A rocking trestle carries a rock conveyor on a level pivot tube. Four of these parts, spaced along the tube, hold it above the trestle's top plate.

1. The tube is 70 mm outside and 300 mm long. Its axis is 65 mm above the plate's upper face.
2. The plate is 300 mm long, in line with the tube, and 80 mm wide.
3. Tube, plate and supports become one welded piece. The tube is laid in last, from above.
4. The four together carry 30 kN downward, shocks included.

Make 120 a year; they work in falling dust and water.

The tube has to drop in from above, so the support is a saddle and not a ring. It is a block 70 mm wide, as wide as the tube and 5 mm inside each edge of the plate, which leaves a ledge for the weld. A 35 mm radius cut from its top matches the tube.

The saddle stops 14 mm below the tube's axis. If it went above the axis, its mouth would close in and the tube couldn't enter. Under the tube 30 mm of steel remains.

Laser-cut 20 mm S355 is far stronger than needed, as 30 kN over four feet of 70 × 20 mm is 5.4 MPa. The thickness gives the tube a broad seat and room for a fillet weld on both faces.

The model, in CadQuery:

```python
"""Saddle under the pivot tube. The origin is on the tube's axis, 65 above the plate's upper face; y points up and z along the tube.

A_PLATE_Z and A_HEAD_Z are the heights of the plate's underside and the tube's axis over the ground.
"""

import cadquery as cq

LUG_T = 20
A_SLEEVE_D = 70
A_PLATE_Z = 1400
A_PLATE = (300, 80, 15)
A_HEAD_Z = 1480


rib = (
    cq.Workplane("XY")
    .polyline([
        (-35, A_PLATE_Z + A_PLATE[2] - A_HEAD_Z),
        (35, A_PLATE_Z + A_PLATE[2] - A_HEAD_Z),
        (35, -14),
        (-35, -14),
    ])
    .close()
    .extrude(LUG_T)
    .cut(cq.Workplane("XY").circle(A_SLEEVE_D / 2).extrude(LUG_T))
)

result = rib
```
